- One side of a drone's upright fin; a second skin closes the other side.
- Datum: root leading edge; x up the fin, y aft. Height 385; chord 368 at the root, 182 at the tip; the tip's leading edge is 274 further aft.
- Half-thickness: 6.4% of chord at most, near 27% of chord.
- Rudder hinge: from y = 286 at the root, leaning 12.9° aft. The rudder's nose has 8.3 radius and runs the fin's full height.
- A 10 mm film strip bridges the hinge gap. It ends 1.5 ahead of the hinge, and needs at least 5 mm of skin to stick to.
- Inside: a post 55 ahead of the hinge, and ribs 34, 180 and 328 along it. A plywood spar is bonded between the skins with its rear face 26 ahead of the hinge, and three hinge lugs are bonded in behind it. Printed spigots lap 12 mm at root and tip.
- Side load about 80 N on the whole fin; sun and rain.
- 60 a year.

About 80 N on a small fin with a post inside is a light load, so the skin's job is mostly to hold its shape. I make it 1.5 mm thick in polycarbonate. It is curved and short, the ribs are about 146 mm apart, and the spar holds it 21 mm ahead of its rear edge, so I leave out stringers.

It is vacuum-formed in a hollow mould, which leaves the good face outside, and it is open toward the fin's middle plane, so nothing locks it in the tool. The two skins meet on that plane with a 0.18 mm glue line.

Behind the hinge everything is routed away over the whole height, as the rudder takes all of it. The edge stops 5.7 mm ahead of the hinge. The film strip reaches from 11.5 to 1.5 mm ahead, so it has 5.8 mm of skin under it and still covers most of the gap to the rudder's round nose. The outside is painted white against the sun.

CAD program (CadQuery, mm):

```python
"""Left fin inner skin."""

import math
import cadquery as cq

SEAM = 0.09  # half of the glue line between two skins
SKIN_WALL = 1.5
TAIL_FOIL = [(0, 0), (0, 0.04), (0.1, 0.075), (0.3, 0.0728), (0.5, 0.052)]
FIN_SPAN = 385
FIN_CHORD = 368
FIN_TIP_CHORD = 182
FIN_SWEEP = 274
TAIL_FLAP_CHORD = 80


def foil_points(controls):
    points = []
    for k in range(17):
        t = k / 16
        weights = [math.comb(4, i) * t ** i * (1 - t) ** (4 - i) for i in range(5)]
        points.append([sum(w * c[axis] for w, c in zip(weights, controls)) for axis in (0, 1)])
    u, h = controls[-1]
    count = round((1 - u) / (u - points[-2][0]))
    return points + [[u + (1 - u) * k / count, h * (1 - k / count)] for k in range(1, count + 1)]


FIN_RAKE = math.atan2(FIN_SWEEP + FIN_TIP_CHORD - FIN_CHORD, FIN_SPAN)  # of the trailing edge and the hinge
THIN = math.cos(FIN_RAKE)
FOIL = foil_points(TAIL_FOIL)


def ring(x):
    """The outer surface's points at x along the span."""
    share = x / FIN_SPAN
    chord = FIN_CHORD + (FIN_TIP_CHORD - FIN_CHORD) * share
    return [cq.Vector(x, FIN_SWEEP * share + chord * u, SEAM + chord * h * THIN) for u, h in FOIL]


def inset(x, depth):
    """The points at x of the surface that lies depth under the outer one."""
    root, tip = ring(0), ring(FIN_SPAN)
    last = len(root) - 1
    points = []
    for j, (p, q) in enumerate(zip(root, tip)):
        along = q - p
        normal = along.cross(root[min(j + 1, last)] - root[max(j - 1, 0)]).normalized()
        start = p - normal * depth
        points.append(start + along * ((x - start.x) / FIN_SPAN))
    return points


def flat(points):
    return [(p.y, p.z) for p in points]


parameters = list(range(len(FOIL)))

# The solid through the rings, flat at its rim
body = (
    cq.Workplane("YZ")
    .spline(flat(ring(0)), parameters=parameters)
    .close()
    .workplane(offset=FIN_SPAN)
    .spline(flat(ring(FIN_SPAN)), parameters=parameters)
    .close()
    .loft(ruled=True)
)

# The room inside it, drawn out past both ends and below the rim
past, skirt = 2, 5
near = flat(inset(-past, SKIN_WALL))
far = flat(inset(FIN_SPAN + past, SKIN_WALL))
room = (
    cq.Workplane("YZ", origin=(-past, 0, 0))
    .spline(near, parameters=parameters)
    .line(0, -skirt)
    .lineTo(near[0][0], near[0][1] - skirt)
    .close()
    .workplane(offset=FIN_SPAN + 2 * past)
    .spline(far, parameters=parameters)
    .line(0, -skirt)
    .lineTo(far[0][0], far[0][1] - skirt)
    .close()
    .loft(ruled=True)
)

# What is cut from the skin behind its lip
slope = TAIL_FOIL[-1][1] / (1 - TAIL_FOIL[-1][0])
nose = TAIL_FLAP_CHORD * math.sin(math.atan(slope)) + SEAM  # radius of the flap's nose
lip = 4 + nose / 5  # the skin ends this far ahead of the hinge
cove = (
    cq.Workplane("XY")
    .transformed(
        offset=(0, FIN_CHORD - TAIL_FLAP_CHORD / math.cos(FIN_RAKE), 0),
        rotate=(0, 0, math.degrees(FIN_RAKE)),
    )
    .center(FIN_SPAN / 2, 70 - lip)
    .rect(FIN_SPAN + 120, 140)
    .extrude(80)
)

result = body.cut(room).cut(cove)
```
